Please design the upper half of a quadcopter's rear left arm, 4,000 a year. Datum: the middle of the four rotors at ground level; x aft, y right, z up, in mm.

- Motor: 23 mm base at (148.5, -179.1, 125.2), leaning 6° forward and 2° outward; four M2.5 threads on an 18 mm circle. Its 30 mm bell turns 4 above that face; the shaft ends 3 below it.
- Below the motor: a 32 mm lens and its wires. The lens is centred 1.8 aft of the shaft and held by two 1.7 mm thread-forming screws, 23 apart.
- Motor's wires: three of 1.7 mm, which leave the base through a 4.5 mm hole midway between two threads, at (142.5, -173, 124.7), and run through the arm to the hull.
- Frame: M2.5 threads, parallel to the motor's shaft, at (46, -31.5, 76) and (41.5, -24.5, 75.8). An inverted-T spar, 11 wide and 7 high, tapering to 8 and 6, runs from (47.5, -38, 71.6) to (72.3, -73, 85).
- Hull: clasps the root in a 39 × 12 oval at y -56, pitched 15° nose-up. Its bosses, 7 mm from below and 4.5 mm from above, meet at (66, -49, 70).
- A lower half closes the arm along the oval's long axis.

Thrust is 10 N. Expect rain and -20 to 45 °C.

The thrust bends the arm by 10 × √((148.5 - 72.3)² + (179.1 - 73)²) = 1,306 N mm where the spar ends, so I want a deep closed section that is light. Half an oval tube with 1.9 mm walls, moulded in PA6-GF30, becomes that once the lower half is welded on. A one-piece tube would trap its core behind the narrower root and the inner rib.

A 3 mm tongue reaches in to the two frame threads. At 69 mm out a rib straddles the spar's web and keeps the arm from swinging sideways.

The motor stands on a 2 mm floor inside a 38.6 mm round pad. The pocket clears the bell by at least 0.4 mm, and an 8 mm hole clears the shaft's end. Four slots drain the pocket. Underneath are the room for the wires and two bosses for the lens. Two sockets locate the lower half. A fin stands on top of the arm.

The part in CadQuery (millimetres):

```python
"""Rear left arm, upper half, drawn in its motor's frame: the origin is the brief's (145.7, -180, 152), 27 above the motor's
mounting face, and z runs up the shaft, which leans 6 degrees forward and 2 outward."""

from math import atan2, copysign, cos, degrees, hypot, pi, radians, sin, tan
import cadquery as cq

WALL = 1.3  # shells
FINE_PILOT = 1.4
ROTOR_X, ROTOR_Y, ROTOR_Z = 145.7, 180, 152
LEAN = (-6, -2)  # degrees aft and inward
BASE_BOTTOM = -27
BASE_SCREW_R = 9
BASE_VENT_R = 8.5
CABLE_HOLE = 4.5
ARM = [(56, 40, 80.5, 84, 73, 7.3, 7.6), (177, 129, 163, 129.4, 120.2, 6, 6.3)]
FIN_OUT = 114.5
ARM_WALL, WIRE_WAY, ARM_PIN_D, ARM_PINS = 1.9, 7, 2, [(86, -8), (145, 7)]
WIRE_SIDE = -1
SPAR = [(28, 6, -9, 3.5), (34.6, 6, -6.4, 3.5), (38, 5.7, -3.2, 3.5), (45, 5.3, -3.2, 3.5), (73, 3.8, -3.2, 2.4)]
FLANGE_TOP = -1.3
WEB_HALF = 2.3
WEB_DRAFT = 8
SADDLE_OUT = 69
FIN = [(1.5, -15, 17, 2.6), (7, -10.5, 16.9, 2.4), (13, -3.5, 16.8, 2.2), (19, 4.5, 16.6, 1.8), (23, 10, 16, 1.3), (24, 12.5, 14.8, 0.6)]
SPIGOT_OUT, SPIGOT_PLAY, SPIGOT_WALL = 38.5, 0.5, 1.1
STUB_SCREW = (66, -49, 70.1)
TONGUE = [(49, 45, 0), (42, 35.5, 2), (36, 24, 3), (43, 18.5, 3), (51.5, 33, 2), (57.2, 45, 0)]
TONGUE_SCREWS = [(46, 31.5), (41.5, 24.5)]
TONGUE_Z, TONGUE_T = 76, 3
PAD_R, PAD_AFT, PAD_TOP, PAD_WAIST, PAD_BOTTOM = 19.3, 1.8, -22.3, -27, -34.5
PAD_POCKET_R, PAD_FLOOR, TIP_R = 16.3, -29, 16.2
TIP_SCREW_R, TIP_SCREW_Z, SCUPPER = 11.5, -32.5, (15.2, 17.4, -2.5, 2.5)
X, Z = cq.Vector(1, 0, 0), cq.Vector(0, 0, 1)
SIDES = (-1, 1)
XY = cq.Plane.XY()


def outline(points, plane=XY, height=0):
    """A closed wire through corners (u, v, blend); each corner is blended over that length."""
    at = [plane.toWorldCoords((u, v, height)) for u, v, _ in points]
    corners = []
    for k, p in enumerate(at):
        back, on = at[k - 1] - p, at[(k + 1) % len(at)] - p
        corners.append([p + way.normalized() * min(points[k][2], 0.46 * way.Length) for way in (back, on)])
    edges = []
    for k, (start, end) in enumerate(corners):
        if points[k][2]:
            edges.append(cq.Edge.makeBezier([start, at[k], end]))
        edges.append(cq.Edge.makeLine(end, corners[(k + 1) % len(at)][0]))
    return cq.Wire.assembleEdges(edges)


def inset(points, depth):
    """The same corners, moved inward by depth."""
    at = [cq.Vector(u, v, 0) for u, v, _ in points]
    turn = copysign(1, sum(a.cross(b).z for a, b in zip(at, at[1:] + at[:1])))
    moved = []
    for k, p in enumerate(at):
        a, b = (p - at[k - 1]).normalized(), (at[(k + 1) % len(at)] - p).normalized()
        q = p + Z.cross(a + b) * (turn * depth / (1 + a.dot(b)))
        blend = points[k][2]
        moved.append((q.x, q.y, blend and max(blend - turn * depth * a.cross(b).z / (1 + a.dot(b)), 0.3)))
    return moved


def oblong(u0, u1, v0, v1, blend=0):
    return [(u0, v0, blend), (u1, v0, blend), (u1, v1, blend), (u0, v1, blend)]


def prism(points, start, end, draft=0, plane=XY):
    """The outline extruded from one height to another; it narrows by the draft on its way."""
    first = outline(points, plane, start)
    if not draft:
        return cq.Solid.extrudeLinear(first, [], plane.zDir * (end - start))
    last = outline(inset(points, abs(end - start) * tan(radians(draft))), plane, end)
    return cq.Solid.makeLoft([first, last], True)


def block(x0, x1, y0, y1, z0, z1, plane=XY):
    return prism(oblong(x0, x1, y0, y1), z0, z1, plane=plane)


def rod(at, way, d, length, draft=0):
    """A round boss or hole from a point; it narrows by the draft on its way."""
    if draft:
        return cq.Solid.makeCone(d / 2, d / 2 - length * tan(radians(draft)), length, cq.Vector(at), way)
    return cq.Solid.makeCylinder(d / 2, length, cq.Vector(at), way)


def around(radius, count, first=0):
    return [(radius * cos(a), radius * sin(a)) for a in (radians(first + 360 * k / count) for k in range(count))]


def oval(centre, along, up, down, fullness, count=24):
    """A smooth section: half its length and its reach to either side, as vectors. Fullness 2 is an ellipse."""
    points = []
    for k in range(count):
        angle = 2 * pi * (k + 0.5) / count - pi / 2
        c, s = (copysign(abs(f) ** (2 / fullness), f) for f in (cos(angle), sin(angle)))
        points.append(centre + along * c + (up + down) * (0.5 * s) + (up - down) * (0.5 * s * s))
    return cq.Wire.assembleEdges([cq.Edge.makeSpline(points, periodic=True, parameters=list(range(count + 1)))])


def row_at(rows, x):
    """The row at x, on curves through the given rows that never overshoot them."""
    rates = [[(v - u) / (b[0] - a[0]) for u, v in zip(a, b)] for a, b in zip(rows, rows[1:])]
    slopes = [rates[0], *([2 * p * q / (p + q) if p * q > 0 else 0 for p, q in zip(a, b)] for a, b in zip(rates, rates[1:])), rates[-1]]
    k = min(sum((x - r[0]) * (rows[-1][0] - rows[0][0]) > 0 for r in rows[1:]), len(rows) - 2)
    h = rows[k + 1][0] - rows[k][0]
    t = (x - rows[k][0]) / h
    return [(1 + 2 * t) * (1 - t) ** 2 * a + t * (1 - t) ** 2 * h * p + t * t * (3 - 2 * t) * b + t * t * (t - 1) * h * q
            for a, b, p, q in zip(rows[k], rows[k + 1], slopes[k], slopes[k + 1])]


def steps(start, end, count):
    return [start + (end - start) * k / count for k in range(count + 1)]


aft_lean, inward_lean = (tan(radians(a)) for a in LEAN)
shaft = cq.Vector(aft_lean, inward_lean, 1).normalized()
rotor_frame = cq.Plane((ROTOR_X, -ROTOR_Y, ROTOR_Z), X - shaft * shaft.x, shaft)
own = rotor_frame.toLocalCoords


def wing_section(out, wall=0):
    """The left arm's section at that distance from the middle, less a wall."""
    _, x0, x1, z0, z1, up, down = row_at(ARM, out)
    a, b = row_at(ARM, out - 0.5), row_at(ARM, out + 0.5)
    fore, aft = (wall * hypot(1, b[k] - a[k]) for k in (1, 2))
    rise = (b[3] + b[4] - a[3] - a[4]) / 2
    chord = cq.Vector(1, 0, (z1 - z0) / (x1 - x0))
    lead, trail = cq.Vector(x0, -out, z0) + chord * fore, cq.Vector(x1, -out, z1) - chord * aft
    above, below = (wall * hypot(1, rise + way * (b[k] - a[k]), chord.z) for k, way in ((5, 1), (6, -1)))
    return oval((lead + trail) * 0.5, (trail - lead) * 0.5, Z * (up - above), Z * (down - below), 2.3)


def arm_tube(start, stop, wall=0):
    return cq.Solid.makeLoft([wing_section(out, wall) for out in (start, stop)], True)


def arm_line(out):
    """The middle of the left arm."""
    _, x0, x1, z0, z1, *_ = row_at(ARM, out)
    return cq.Vector((x0 + x1) / 2, -out, (z0 + z1) / 2)


arm_way = (arm_line(100) - arm_line(0)).normalized()


def arm_fin(rows):
    _, x0, x1, z0, z1, *_ = row_at(ARM, FIN_OUT)
    chord, up = cq.Vector(1, 0, (z1 - z0) / (x1 - x0)), rotor_frame.zDir
    across = (arm_way - chord * arm_way.x) * (-1 / arm_way.y)
    heights = [rows[0][0] + (rows[-1][0] - rows[0][0]) * sin(a) for a in steps(0, 1.45, 8)[:-1]] + [rows[-1][0]]
    return cq.Solid.makeLoft([oval(arm_line(FIN_OUT) + up * h + chord * ((a + b) / 2), chord * ((b - a) / 2), across * t, across * t, 3, count=16)
                              for h, a, b, t in (row_at(rows, h) for h in heights)])


# The underside of the left arm's tongue, square to its motor.
tongue_plane = cq.Plane((TONGUE_SCREWS[0][0], -TONGUE_SCREWS[0][1], TONGUE_Z), rotor_frame.xDir, rotor_frame.zDir)


def on_tongue(x, out):
    foot = cq.Vector(x, -out, 0)
    return foot + Z * ((tongue_plane.origin - foot).dot(tongue_plane.zDir) / tongue_plane.zDir.z)


# The seam between the left arm and its cover.
root_chord = cq.Vector(ARM[0][2] - ARM[0][1], 0, ARM[0][4] - ARM[0][3])
chord_plane = cq.Plane(arm_line(100), root_chord, arm_way.cross(root_chord))


def arm_bore(share=1):
    """The hollow of the left arm, or with a smaller share the surface inside its wall."""
    root, tip, spigot = ARM[0][0], ARM[1][0], WALL + SPIGOT_PLAY + share * SPIGOT_WALL
    return cq.Solid.makeLoft([wing_section(out, wall) for out, wall in ((SPIGOT_OUT - 3, spigot), (root + 3, spigot),
                                                                        (root + 8, share * ARM_WALL), (tip + 1, share * ARM_WALL))], True)


inboard = own(arm_line(160))


def pad_notch():
    """The wires' way from the bore into the room under the motor."""
    plane = cq.Plane((0, 0, 0), (inboard.x, inboard.y, 0), (0, 0, 1))
    return prism(oblong(10, 26, -WIRE_WAY / 2, WIRE_WAY / 2), PAD_FLOOR, -50, -1, plane)


def notch_angle():
    """Where that notch lies, seen from the middle of the pad."""
    mouth = cq.Vector(inboard.x, inboard.y, 0).normalized() * TIP_R - X * PAD_AFT
    return degrees(atan2(mouth.y, mouth.x))


def pad_room():
    return rod((PAD_AFT, 0, PAD_TOP + 5), -Z, 2 * PAD_R + 0.4, 30, 0.55).cut(pad_notch())


def lead_hole():
    """In line with a hole in the motor's base."""
    return around(BASE_VENT_R, 4, 45)[1]


def tip_screws():
    return [(PAD_AFT + x, y) for x, y in around(TIP_SCREW_R, 2, notch_angle() + 90)]


def stub_screw_way():
    """The bosses of the two shells meet in this hole through the spigot."""
    return rod(own(cq.Vector(*STUB_SCREW)) - Z * 15, Z, 7.8, 30)


def arm_pins():
    return [own(arm_line(out) + chord_plane.xDir * (along * WIRE_SIDE)) for out, along in ARM_PINS]


def in_arm(out, aft, up):
    """A point that far aft of the left arm's middle, measured square to the arm, and that high over its chord."""
    way, chord = arm_way, chord_plane.xDir
    return arm_line(out) + chord * (aft * hypot(way.x, way.y) / -way.y / chord.x) + Z * up


def along_arm(sections):
    """A loft through corners (aft, up), which are given for the aft half at each distance from the middle."""
    return cq.Solid.makeLoft([cq.Wire.makePolygon([in_arm(out, *corner) for corner in [*half, *[(-aft, up) for aft, up in reversed(half)]]], close=True)
                              for out, half in sections], True)


def spar(play=0):
    """An inverted T that reaches from the frame into the left arm; it tapers, so that it tightens only as the tongue comes home."""
    slope, web = tan(radians(WEB_DRAFT)), WEB_HALF + play
    return along_arm([(out, [(half + play, under), (half + play - (FLANGE_TOP - under) * slope / 2, FLANGE_TOP + 4 * play), (web, FLANGE_TOP + 4 * play),
                             (web - (top - FLANGE_TOP) * slope, top)]) for out, half, under, top in SPAR])


def cross_rib(out, half_width, half_thick, height, draft):
    """A rib across the left arm's hollow, which thickens from the chord toward the wall."""
    up, chord = rotor_frame.zDir, chord_plane.xDir
    plane = cq.Plane(arm_line(out) - up * copysign(4, height), chord - up * chord.dot(up), up)
    return own(prism(oblong(-half_width, half_width, -half_thick, half_thick), 0, height, -draft, plane).intersect(arm_bore(0.5)))


def scuppers():
    """They drain the motor's cup, down the outside of the lens."""
    return [prism(oblong(*SCUPPER, 0.6), BASE_BOTTOM + 1.5, PAD_BOTTOM - 2, -0.6, cq.Plane((PAD_AFT, 0, 0), (x, y, 0), (0, 0, 1)))
            for x, y in around(1, 4, notch_angle() + 45)]


def end_draft(out):
    """What lies inboard of a cut across the left arm, once that cut is drafted both ways from the chord."""
    _, x0, x1, z0, z1, *_ = row_at(ARM, out)
    chord, up = cq.Vector(x1 - x0, 0, z1 - z0).normalized(), rotor_frame.zDir
    plane = cq.Plane(arm_line(out), up - chord * up.dot(chord), chord)
    return prism([(0, 0, 0), (15, 0.2, 0), (15, -9, 0), (-15, -9, 0), (-15, 0.2, 0)], -30, 30, plane=plane)


def tongue_outline():
    corners = [(tongue_plane.toLocalCoords(on_tongue(x, out)), blend) for x, out, blend in TONGUE]
    return [(p.x, p.y, blend) for p, blend in corners]


def arm_shell():
    """The left arm's tube with its spigot and fin, about its motor's shaft."""
    root, tip = ARM[0][0], ARM[1][0]
    part = own(arm_tube(root + 0.05, tip).cut(end_draft(root + 0.1)))
    part = part.cut(rod((PAD_AFT, 0, 0), -Z, 2 * PAD_R - 2.8, 60, 0.6))
    part = part.fuse(own(arm_fin(FIN)))
    part = part.fuse(own(arm_tube(SPIGOT_OUT - 1, root + 2, WALL + SPIGOT_PLAY).cut(end_draft(SPIGOT_OUT))))
    part = part.cut(own(arm_bore()).cut(pad_room()))
    return part.cut(stub_screw_way())


def under_chord():
    return own(block(-150, 150, -150, 150, 0, -60, chord_plane)).cut(pad_room())


def pad_fairing():
    """Fills between the pad's waist and the edges of the tube, where these pass over and under it."""
    edges = [chord_plane.toLocalCoords(cq.Vector(row[k], -row[0], row[k + 2]) + chord_plane.xDir * (0.9 - 0.6 * k))
             for out, order in ((150, (1, 2)), (176, (2, 1))) for row in [row_at(ARM, out)] for k in order]
    chord = own(outline([(p.x, p.y, 0) for p in edges], chord_plane))
    rim = pad_room().cut(rod((PAD_AFT, 0, 0), -Z, 2 * PAD_R - 2.8, 60, 0.6))
    fills = [cq.Solid.extrudeLinear(chord, [], Z * (15 * way)).intersect(block(-40, 40, -40, 40, PAD_WAIST, PAD_WAIST - 20 * way)) for way in SIDES]
    return [fill.intersect(rim) for fill in fills]


def pad():
    section = outline([(0, PAD_TOP, 0), (PAD_R - 0.1, PAD_TOP, 1.4), (PAD_R, PAD_WAIST, 0), (PAD_R - 0.13, PAD_BOTTOM, 1.8), (0, PAD_BOTTOM, 0)],
                      cq.Plane((PAD_AFT, 0, 0), (0, -1, 0), (-1, 0, 0)))
    return cq.Solid.revolve(section, [], 360.0, cq.Vector(PAD_AFT, 0, 0), cq.Vector(PAD_AFT, 0, 1))


def arm():
    """The upper half of a left arm, with the motor's pad. Its tongue and a saddle straddle the spar's web."""
    part = arm_shell().fuse(*[rod(at - Z, Z, 4.2, 8, -1).intersect(own(arm_bore(0.5))) for at in arm_pins()], cross_rib(SADDLE_OUT, 5, 0.8, 14, 1))
    part = part.cut(under_chord(), *[rod(at - Z * 2, Z, ARM_PIN_D + 0.2, 5, 1) for at in arm_pins()])

    lap = prism(inset(tongue_outline(), 0.15), 1, 9, -1, tongue_plane).intersect(arm_bore(0.5).cut(end_draft(SPIGOT_OUT + 0.3)))
    part = part.fuse(own(prism(tongue_outline(), 0, TONGUE_T, 2, tongue_plane)), own(lap), *pad_fairing())
    part = part.cut(own(spar(0.05)))

    part = part.fuse(pad())
    part = part.cut(rod((PAD_AFT / 2, 0, BASE_BOTTOM), Z, 2 * PAD_POCKET_R, 12, -1), rod((PAD_AFT, 0, PAD_FLOOR), -Z, 2 * TIP_R, 12, -1))
    part = part.cut(rod((0, 0, BASE_BOTTOM + 1), -Z, 8, 4), *[rod((x, y, BASE_BOTTOM + 1), -Z, 2.8, 4) for x, y in around(BASE_SCREW_R, 4)])
    part = part.cut(*[rod(own(on_tongue(*at)) - Z, Z, 2.8, TONGUE_T + 2) for at in TONGUE_SCREWS])
    part = part.cut(pad_notch().intersect(rod((PAD_AFT, 0, 0), -Z, 2 * PAD_R + 1, 50)),
                    rod((*lead_hole(), BASE_BOTTOM + 1), -Z, CABLE_HOLE + 0.7, 4), *scuppers())

    part = part.fuse(*[rod((x, y, TIP_SCREW_Z), Z, 3.6, PAD_FLOOR - TIP_SCREW_Z + 0.5, -1) for x, y in tip_screws()])
    return part.cut(*[rod((x, y, TIP_SCREW_Z), Z, FINE_PILOT, BASE_BOTTOM - TIP_SCREW_Z + 0.5) for x, y in tip_screws()])


result = cq.Workplane(obj=arm())
```
